This is the outer arm of a sack-stacking robot. Datum: elbow axis, x toward the wrist, y up, z along the axis toward the motor.

- Elbow reducer: 284 pilot, seat at z -25 facing -z, 24 M12 on 304.
- Motor: face at z 100, 114.3 spigot, four M12 on 200.
- Wrist pivot at x 1,390: two tapered bearings 45 x 75 x 20 with 8 mm seals, between fork lugs 130 apart.
- Stops: the upper arm's block, 68 wide, 218 from the elbow, ending at z -79, must be met at 24.5 and 155.5 degrees between the arms; on the side met at 24.5 the block carries a pad of its own. A rod lands from above at (600, 64, -194), and a link's pad from below at (255, 74, -299), with up to 80 kN. Our pads are 70 x 36 x 24.
- A 42.5 mm conduit runs along the +z side.

Tip load 2.7 kN; drive peak 12.25 kN m. Dusty. Yearly: 120.

Drive housing, beam, bearing eye and four stops in one piece call for a casting. I choose cored ductile iron from a sand mould, milled from both sides.

The beam is a closed box with 9 mm walls. At x 430 it is about 218 deep and 135 wide, where the tip load gives 2.7 kN x 0.96 m = 2.6 kN m and only 7 MPa; the section is there for stiffness. It thins toward the wrist, where the eye is 122 wide and leaves 4 mm to each fork lug.

The hub has the reducer's seat on one side and the motor's on the other. Two lugs meet the upper arm's block. Two posts reach out to the rod and the link, each backed by a 24 mm web inside the box. Raised pads on the +z side carry the conduit's clamps. Three core holes open on the -z side.

CAD program (FreeCAD, mm):

```python
"""Forearm."""

import math
import FreeCAD as App
import Part
from FreeCAD import Vector

FORE = 1390
FRONT_SIDE = (310, 250)
FOLD_RANGE = (25, 155)
DROOP_RANGE = (-25, 105)
OVERRUN = 0.5  # degrees past a limit at which its stop pad touches
UPPER_Z = -195
FRONT_ROD_Z = -194
DRAFT, STOCK, LEAD = 1.5, 4, 1  # of castings: degrees, machining stock, lead-in of seats
TIGHT = 0.04
PITCH = {3: 0.5, 4: 0.7, 5: 0.8, 6: 1, 8: 1.25, 10: 1.5, 12: 1.75, 16: 2, 20: 2.5, 24: 2}  # M24 has the fine pitch
CORD, GROOVE_WIDE, GROOVE_DEEP = 2.5, 3, 2  # O-rings are squeezed 20% and fill 82% of their grooves
TOOLING = 8.5
PAD = (70, 36, 24)
PAD_SCREWS = [(-20, 0), (20, 0)]
MARK = (32, 14, 2)
MARK_SCREWS = [(-10, 0), (10, 0)]
HUB_D, HUB_FACE, HUB_WALL, HUB_SEAT = 356, 100, 32, -25  # the housings of the shoulder and elbow reducers
RIM_D = 310
STOP_IN = 167
BLOCK_R = 218
BLOCK_HALF = 34
RIB = 24
FORE_HALF, FORE_TAPER, FORE_WALL, FORE_TIP = 72, 0.6, 9, 61
FORE_OUTLINE = [(0, 0, HUB_D / 2), (430, -362, -330), (800, -2510, -2500), (1285, -132, -100), (FORE, 0, 60), (1350, 20, 58), (300, -3312, 3500)]
FORE_WINDOWS, FORE_WINDOW = [(330, 70), (740, 72), (1180, 40)], 56
ROD_POST_X, ROD_POST, FORE_LUG_Z = 600, (80, 54, -214), -111  # on which the front rod lands, near its eye, with the forearm raised
TAIL_POST_AT = (255, 90)
TAIL_POST = (86, 84, -312)
HORN_TOP, FOLD_LUG = 20, 50  # the elbow's stop lugs: near end of the one, thickness of the other
FORE_LAND = (130, 333, -25, 125)  # a low step on its +z side, by the conduit's first pad
FORE_SADDLE = [(1010, 100, 8), (1150, 70, 8), (1153, 86, 5), (1013, 117, 5)]
JUNCTION_AT, CLAMP_AT, GUARD_AT, GUARD_LONG, CLAMP_PAD, GUARD_PAD = (215, 0), (520, 48), (1070, 48), 180, 76, 68
CLAMP_LONG = 30
CLAMP_PITCH = 60
FRONT_ROD_WIDE = 72
FRONT_ROD_SHIFT = 8
EYE_D = 114
EYE_HALF = 35
EYE_RIB = 3
PIVOT_BEARING = (45, 75, 20, 15.5)
RIB_BORE = 68

# The RV500N cycloidal reducer; the case's screws are given as circle, count, thread
RV_PILOT, RV_FLANGE, RV_CASE_SCREWS = 284, 325, (304, 24, 12)
# The large servo motor
MOTOR_SPIGOT, MOTOR_PCD, MOTOR_SCREW, MOTOR_O_RING = 114.3, 200, 12, 128
MIDDLE = [(0, 0)]


def polar(r, degrees):
    return r * math.cos(math.radians(degrees)), r * math.sin(math.radians(degrees))


def circle(pcd, count, start=0):
    return [polar(pcd / 2, start + 360 * k / count) for k in range(count)]


def corners(x, y):
    return [(sx * x, sy * y) for sx, sy in ((1, 1), (-1, 1), (-1, -1), (1, -1))]


def face(origin, out, x=(1, 0, 0)):
    """The placement of a face that looks toward `out`."""
    out, x = Vector(*out), Vector(*x)
    return App.Placement(Vector(*origin), App.Rotation(x, out.cross(x), out, "ZXY"))


def above(z, at=(0, 0)):
    return face((*at, z), (0, 0, 1))


def below(z, at=(0, 0)):
    return face((*at, z), (0, 0, -1))


def shifted(on, x, y, z):
    """A placement moved along its own axes."""
    return on * App.Placement(Vector(x, y, z), App.Rotation())


def lathed(*profile):
    """The solid that a closed run of (diameter, z) sweeps about z."""
    points = [Vector(d / 2, 0, z) for d, z in profile]
    outline = Part.Face(Part.makePolygon(points + points[:1]))
    return outline.revolve(Vector(0, 0, 0), Vector(0, 0, 1), 360)


def bores(on, at, d, depth, lead=0, blind=False):
    """Equal holes, seats or spot faces, which run from a face into the metal."""
    run = [(d + 2 * lead, 0), (d, -lead)] if lead else [(d, 0)]
    run, end = run + [(d, -depth)], -depth
    if blind:
        core, end = d - PITCH[d], end - 3 * PITCH[d]
        run += [(core, -depth), (core, end)]
    cutter = lathed((0, 0), *run, (0, end))
    return [cutter.transformed(shifted(on, x, y, 0).toMatrix()) for x, y in at]


def face_groove(on, inside):
    """An O-ring's groove, which runs from a face into the metal."""
    outer, inner = inside + CORD + GROOVE_WIDE, inside + CORD - GROOVE_WIDE
    ring = lathed((inner, 0), (inner, -GROOVE_DEEP), (outer, -GROOVE_DEEP), (outer, 0))
    return [ring.transformed(on.toMatrix())]


def tapped(on, at, d, depth):
    return bores(on, at, d, depth, blind=True)


def tapped_through(on, at, d, depth):
    return bores(on, at, d, depth)


def faced(on, d, at=MIDDLE, stock=STOCK):
    """The stock that is milled off a cast face."""
    return bores(shifted(on, 0, 0, stock), at, d, stock)


def tangent_arc(start, tangent, end):
    way, chord = Vector(tangent).normalize(), end - start
    half = way + chord * (1 / chord.Length)
    middle = start + half * (chord.Length / half.Length ** 2)
    return Part.Arc(start, middle, end).toShape()


def belt(wheels, inset=0, z=0):
    """The outline of a belt laid anticlockwise round wheels (x, y, radius); a negative radius presses it in."""
    hubs, runs, edges = [(Vector(x, y, z), r - inset) for x, y, r in wheels], [], []
    for (a, ra), (b, rb) in zip(hubs, hubs[1:] + hubs[:1]):
        way, sine = (b - a).normalize(), (ra - rb) / (b - a).Length
        out = way * sine + Vector(way.y, -way.x, 0) * math.sqrt(1 - sine * sine)
        runs.append((a + out * ra, b + out * rb))
    for (p, q), (r, _) in zip(runs, runs[1:] + runs[:1]):
        edges += [Part.LineSegment(p, q).toShape(), tangent_arc(q, q - p, r)]
    return Part.Wire(edges)


def oblong(x0, x1, y0, y1, r):
    """Wheels for a rectangle with round corners."""
    return [(x1 - r, y0 + r, r), (x1 - r, y1 - r, r), (x0 + r, y1 - r, r), (x0 + r, y0 + r, r)]


def slope(high):
    return abs(high) * math.tan(math.radians(DRAFT))


def slab(wheels, z0, z1, inset=0):
    """A cast body on a belt outline, drafted both ways from the parting at z = 0."""
    return Part.makeLoft([belt(wheels, inset + slope(z), z) for z in (z0, 0, z1)], True, True)


def swung(x, y, degrees):
    c, s = polar(1, degrees)
    return x * c - y * s, x * s + y * c


def flank(at, angle, z):
    """At height z, the drafted side of a slab whose outline passes through `at` and looks along `angle`. Its x is level."""
    out = Vector(*polar(1, angle), 0)
    return face(Vector(*at, z) - out * slope(z), out + Vector(0, 0, math.copysign(slope(1), z)), (*polar(1, angle + 90), 0))


def boss(d, z0, z1, at=(0, 0)):
    """A round cast boss, d across at the parting."""
    waist = [(d, 0)] if z0 < 0 < z1 else []
    return lathed((0, z0), (d - 2 * slope(z0), z0), *waist, (d - 2 * slope(z1), z1), (0, z1)).translated(Vector(*at, 0))


def block(x0, x1, y0, y1, z0, z1):
    return Part.makeBox(x1 - x0, y1 - y0, z1 - z0, Vector(x0, y0, z0))


CORED = 10  # a seat is cast so much smaller across


def screw_circle(pattern):
    pcd, count, _ = pattern
    return circle(pcd, count, 180 / count)


CLAMP_SCREWS = [(0, -CLAMP_PITCH / 2), (0, CLAMP_PITCH / 2)]
GREASE_R = 122


def eye_seats(name, at, half, deep):
    """An eye's two faces and bearing seats."""
    seats = {}
    for side, on in (("near", above(half, at)), ("far", below(-half, at))):
        seats[f"{name} {side} face"] = faced(on, EYE_D + 4)
        seats[f"{name} {side} seat"] = bores(on, MIDDLE, PIVOT_BEARING[1] - TIGHT, deep, LEAD)
        seats[f"{name} {side} rib"] = bores(shifted(on, 0, 0, -deep), MIDDLE, RIB_BORE, half - deep + 0.5)
    return seats


def pad_seat(on):
    return tapped(on, PAD_SCREWS, 6, 14)


def mark_seat(on):
    """For a zero mark, whose nick points to -y."""
    return tapped(on, MARK_SCREWS, 3, 8)


def grease_way(name, on, d, long):
    """A thread for a nipple or plug, and the drilling behind it."""
    return {f"{name} way": bores(on, MIDDLE, d - PITCH[d], long), name: tapped(on, MIDDLE, d, d + 4)}


def core_pin(d, z0, z1, at=(0, 0)):
    return Part.makeCylinder(d / 2, z1 - z0, Vector(*at, z0))


EYE_CORE = PIVOT_BEARING[1] - CORED
PRINT = 40  # cores run so far out of the metal


def hub_seats(at):
    """A shoulder or elbow housing: the motor on its near face, the reducer in its far one."""
    near, far = above(HUB_FACE, at), below(HUB_SEAT, at)
    return {
        "motor face": faced(near, RIM_D - 14),
        "spigot": bores(near, MIDDLE, MOTOR_SPIGOT, HUB_WALL + 1, LEAD),
        "motor screws": tapped(near, circle(MOTOR_PCD, 4, 45), MOTOR_SCREW, 18),
        "groove": face_groove(near, MOTOR_O_RING),
        "grease": tapped_through(near, [(0, GREASE_R), (0, -GREASE_R)], 8, HUB_WALL + 1),
        "reducer face": faced(far, RV_FLANGE + 4),
        "reducer pilot": bores(far, MIDDLE, RV_PILOT, 22, LEAD),
        "reducer screws": tapped(far, screw_circle(RV_CASE_SCREWS), 12, 21),
    }


def hub_room(mouth):
    """The room in such a housing, open toward -z from `mouth`."""
    pilot, floor, ring = RV_PILOT, HUB_FACE - HUB_WALL, HUB_SEAT - STOCK
    return lathed((0, mouth), (RV_FLANGE + 8, mouth), (RV_FLANGE + 8, ring), (pilot - CORED, ring), (pilot - CORED, HUB_SEAT + 18),
                  (pilot + 4, HUB_SEAT + 21), (pilot + 4, floor - 6), (pilot - 8, floor), (MOTOR_SPIGOT - CORED, floor),
                  (MOTOR_SPIGOT - CORED, HUB_FACE + PRINT), (0, HUB_FACE + PRINT))


GUARD_SCREWS, END_CLAMP_AT = corners(GUARD_LONG / 2 - 20, 36), (GUARD_AT[0] + (GUARD_LONG + CLAMP_LONG) / 2 + 1, GUARD_AT[1])
TIP_SEAT = EYE_HALF - EYE_RIB
FOLD_STOP, OPEN_STOP = OVERRUN - FOLD_RANGE[0], -OVERRUN - FOLD_RANGE[1]  # where the upper arm's block lies as a pad touches
OPEN_PAD_Z, HUB_NIB = FORE_LUG_Z + PAD[1] / 2, HUB_D / 2 + 5
LUG_FACE = BLOCK_HALF + PAD[2] - slope(UPPER_Z)


def post_top(droop):
    """The face of the post on whose pad the front rod lands at this droop."""
    return swung(*FRONT_SIDE, droop)[1] + FRONT_ROD_SHIFT - FRONT_ROD_WIDE / 2 - PAD[2] + slope(FRONT_ROD_Z)


POST_TOP = post_top(DROOP_RANGE[0] - OVERRUN)
FORE_PADS = [flank(swung(BLOCK_R, -LUG_FACE, OPEN_STOP), OPEN_STOP + 90, OPEN_PAD_Z), flank((ROD_POST_X, POST_TOP), 90, FRONT_ROD_Z), flank(TAIL_POST_AT, -90, TAIL_POST[2] + PAD[1] / 2)]
FORE_CUTS = {
    **{f"pad {k + 1}": pad_seat(on) for k, on in enumerate(FORE_PADS)},
    **grease_way("tip grease", face((FORE + FORE_OUTLINE[4][2], 0, 0), (1, 0, 0), (0, 1, 0)), 8, 30),
    "mark": mark_seat(flank((0, -HUB_NIB), -90, MARK[1] / 2 - FORE_HALF)),
    **hub_seats((0, 0)),
    **eye_seats("tip", (FORE, 0), FORE_TIP, TIP_SEAT),
    "clamp screws": tapped_through(above(CLAMP_PAD), [(x + a, y + b) for a, b in (JUNCTION_AT, CLAMP_AT) for x, y in CLAMP_SCREWS], 6, 24),
    "guard screws": tapped_through(above(GUARD_PAD, GUARD_AT), GUARD_SCREWS, 6, 24),
    "end clamp screws": tapped_through(above(GUARD_PAD, END_CLAMP_AT), CLAMP_SCREWS, 6, 24),
    "tooling": bores(above(FORE_HALF), [(351, 104), (381, 104), (545, 125), (655, 118), (1255, 35)], TOOLING, 2 * FORE_HALF),
}


def forearm_beam(inset, edge):
    """The forearm's bowed box section, which thins toward the wrist."""
    half, fall = FORE_HALF - inset, math.tan(math.radians(FORE_TAPER))
    points = [Vector(x, -300, side * (half - x * fall)) for x, side in ((-300, -1), (1500, -1), (1500, 1), (-300, 1))]
    wedge = Part.Face(Part.makePolygon(points + points[:1])).extrude(Vector(0, 600, 0))
    beam = wedge.common(slab(FORE_OUTLINE, -90, 90, inset)).removeSplitter().Solids[0]
    sides = sorted([f for f in beam.Faces if isinstance(f.Surface, Part.Plane)], key=lambda f: f.Area)[-2:]
    return beam.makeFillet(edge, sides[0].Edges + sides[1].Edges)


def forearm_casting():
    z_axis = Vector(0, 0, 1)
    bodies = [
        lathed((0, 0), (HUB_D - 30, 0), (HUB_D - 34, FORE_HALF - 12), (RIM_D - 26, HUB_FACE + STOCK), (0, HUB_FACE + STOCK)),
        boss(EYE_D - 8, -FORE_TIP - STOCK, FORE_TIP + STOCK, (FORE, 0)),
        slab(oblong(*FORE_LAND, 8), -1, FORE_HALF),
    ]
    bodies += [slab(oblong(x - 20, x + 20, y - 42, y + 42, 8), -1, CLAMP_PAD) for x, y in (JUNCTION_AT, CLAMP_AT)]
    x, y = GUARD_SCREWS[0]
    for ends in ((-x - 14, 14 - x), (x - 14, GUARD_LONG / 2 + CLAMP_LONG + 3)):
        bodies.append(slab(oblong(*ends, -y - 11, y + 11, 8), -1, GUARD_PAD).translated(Vector(*GUARD_AT, 0)))
    bodies += [slab(oblong(-20, 20, -HUB_NIB, 14 - HUB_NIB, 4), -FORE_HALF, 10), slab(FORE_SADDLE, -40, 40)]
    # The elbow's two stop lugs, and the posts for the front rod and the link's tail
    near, far, y = BLOCK_R - PAD[0] / 2, BLOCK_R + PAD[0] / 2, -LUG_FACE - 8
    lug = slab(oblong(near, far, LUG_FACE, LUG_FACE + FOLD_LUG, 8), FORE_LUG_Z, 1)
    bodies.append(lug.rotated(Vector(0, 0, 0), z_axis, FOLD_STOP))
    horn = [(far - 6, y, 8), (STOP_IN + 1, y, 8), (0, 0, -STOP_IN - 1), (*polar(STOP_IN + 11, -56), 8), (far - 6, y - 24, 8)]
    bodies.append(slab(horn, FORE_LUG_Z, HORN_TOP).rotated(Vector(0, 0, 0), z_axis, OPEN_STOP))
    wide, thick, tip = ROD_POST
    bodies.append(slab(oblong(-wide / 2, wide / 2, -thick, 0, 8), tip, 1).translated(Vector(ROD_POST_X, POST_TOP, 0)))
    wide, thick, tip = TAIL_POST
    bodies.append(slab(oblong(-wide / 2, wide / 2, 0, thick, 12), tip, 1).translated(Vector(*TAIL_POST_AT, 0)))
    return forearm_beam(0, 16).multiFuse(bodies).removeSplitter()


def forearm_room():
    inside = forearm_beam(FORE_WALL, 8).cut([
        core_pin(HUB_D + 4, -100, 100),
        block(1300, 1500, -100, 200, -100, 100),
        # webs behind the posts
        block(-RIB / 2, RIB / 2, -200, 200, -100, 0).translated(Vector(ROD_POST_X, 0, 0)),
        block(-RIB / 2, RIB / 2, -100, 200, -100, 100).translated(Vector(*TAIL_POST_AT, 0)),
    ])
    windows = [core_pin(FORE_WINDOW, -FORE_HALF - PRINT, 0, at) for at in FORE_WINDOWS]
    return [*inside.Solids, *windows, hub_room(-FORE_HALF - PRINT), core_pin(EYE_CORE, -FORE_TIP - PRINT, FORE_TIP + PRINT, (FORE, 0))]


casting = forearm_casting()
room = forearm_room()
features = [cutter for cutters in FORE_CUTS.values() for cutter in cutters]

part = casting.cut(room).removeSplitter()
result = part.cut(features).removeSplitter()
Part.show(result)
```
